In the lifting drive of a wall printer, this part carries the belt pulley between an outer bearing and a gearbox.

Measure along the axis from the bearing's outer face.

- 0 to 8: ball bearing 6001, bore 12.
- 10.5 to 38.5: pulley, bore 12.03, keyway 4 wide; the belt's middle is at 20.5. The pulley goes on from the bearing's end.
- From 73.5 onward: the gearbox's output shaft, 14 in diameter, with a 5 mm key from 75.5 to 95.5. A collar on it begins at 99.5.

The belt pulls with 800 N across the axis. Torque reaches 6.5 N m when the brake holds, in both directions, at up to 480 rpm. Reversals come at every stroke, so the joint with the gearbox must have no play. The printer needs one; 150 are made a year.

One end must be a shaft and the other a socket, so the part is turned from C45 bar, bored, and blackened.

The bearing end is 12.01, a press fit, and runs on under the pulley to a 20 mm shoulder at 38.5. The belt acts 16.5 mm from the bearing's middle, so bending is at most 800 x 16.5 = 13 N m. At the keyseat, where the modulus is 133 mm³, that is 100 MPa.

The socket end is 28 across with a 14.02 bore, 23 deep. The gearbox's shaft enters it by 17.5 mm, and the end at 91 stays 8.5 mm off the collar.

A key carries the torque. Its keyway is slotted from the open end, stroke by stroke, and runs out into a 6 mm cross hole, as the tool can't stop against a blind floor. A broach would have to pass right through. Opposite it, two M5 set screws take up the play; the 7 mm wall gives them thread.

The model, in FreeCAD:

```python
"""Pulley shaft."""

import FreeCAD as App
import Part
from FreeCAD import Vector

PLATE_10 = 9.53
BAR = 40
Y_JOURNAL_R = 12.01 / 2
OUTER_TIE_Y = 225
BELT_Y = 267
HOUSING_Y = OUTER_TIE_Y + BAR / 2
Y_SHAFT_START = HOUSING_Y + PLATE_10 - 8
Y_SHAFT_JOURNAL, Y_SHAFT_NECK, Y_SHAFT_L, Y_SHAFT_BORE = BELT_Y + 18 - Y_SHAFT_START, 58, 91, 23
Y_SHAFT_D, Y_SHAFT_SCREWS = 28, (77, 85)
PULLEY_KEY, GEARBOX_KEY, SOCKET_KEYWAY = (4, 20, 27.5), (5, 20, 18), (9.3, 72, 6)  # DIN 6885 keys: width, length, place of the middle (the pulley's from the bearing's end, the gearbox's back from the gearbox's face at 103.5); the socket's keyway: floor, end, run-out hole
X = Vector(1, 0, 0)
Z = Vector(0, 0, 1)


def turned(*points):
    """The solid of revolution about z of an outline of (radius, z) points."""
    outline = [Vector(r, 0, z) for r, z in points]
    face = Part.Face(Part.makePolygon(outline + outline[:1]))
    return face.revolve(Vector(0, 0, 0), Z, 360)


def holes(d, *places, way, depth):
    """Plain holes, drilled along way."""
    return [Part.makeCylinder(d / 2, depth, at, way) for at in places]


def key_shape(w, length):
    """A DIN 6885 A key that stands on x = 0, along z."""
    r = w / 2
    h = length / 2 - r
    a, b, c, d = Vector(0, r, -h), Vector(0, r, h), Vector(0, -r, h), Vector(0, -r, -h)
    outline = Part.Wire([
        Part.LineSegment(a, b).toShape(),
        Part.Arc(b, Vector(0, 0, h + r), c).toShape(),
        Part.LineSegment(c, d).toShape(),
        Part.Arc(d, Vector(0, 0, -h - r), a).toShape(),
    ])
    return Part.Face(outline).extrude(X * w)


def key_floor(d, w):
    return d / 2 - 0.6 * w


PULLEY_END = ((Y_JOURNAL_R - 0.5, 0), (Y_JOURNAL_R, 0.5), (Y_JOURNAL_R, Y_SHAFT_JOURNAL), (10, Y_SHAFT_JOURNAL), (10, Y_SHAFT_NECK - 4), (Y_SHAFT_D / 2, Y_SHAFT_NECK))
GEARBOX_SOCKET = ((7.51, Y_SHAFT_L), (7.01, Y_SHAFT_L - 0.5), (7.01, Y_SHAFT_L - Y_SHAFT_BORE))


def make_pulley_shaft():
    floor, end, run_out = SOCKET_KEYWAY
    shaft = turned((0, 0), *PULLEY_END, (Y_SHAFT_D / 2, Y_SHAFT_L), *GEARBOX_SOCKET, (0, Y_SHAFT_L - Y_SHAFT_BORE))
    cuts = holes(5, *[Vector(-Y_SHAFT_D / 2, 0, z) for z in Y_SHAFT_SCREWS], way=X, depth=10)
    cuts.append(key_shape(*PULLEY_KEY[:2]).translated(Vector(key_floor(12, PULLEY_KEY[0]), 0, PULLEY_KEY[2])))
    cuts += holes(run_out, Vector(Y_SHAFT_D / 2, 0, end), way=X * -1, depth=10)
    cuts.append(Part.makeBox(floor, GEARBOX_KEY[0], Y_SHAFT_L - end, Vector(0, -GEARBOX_KEY[0] / 2, end)))
    for tool in cuts:
        shaft = shaft.cut(tool)
    return shaft.removeSplitter()


result = make_pulley_shaft()
Part.show(result)
```
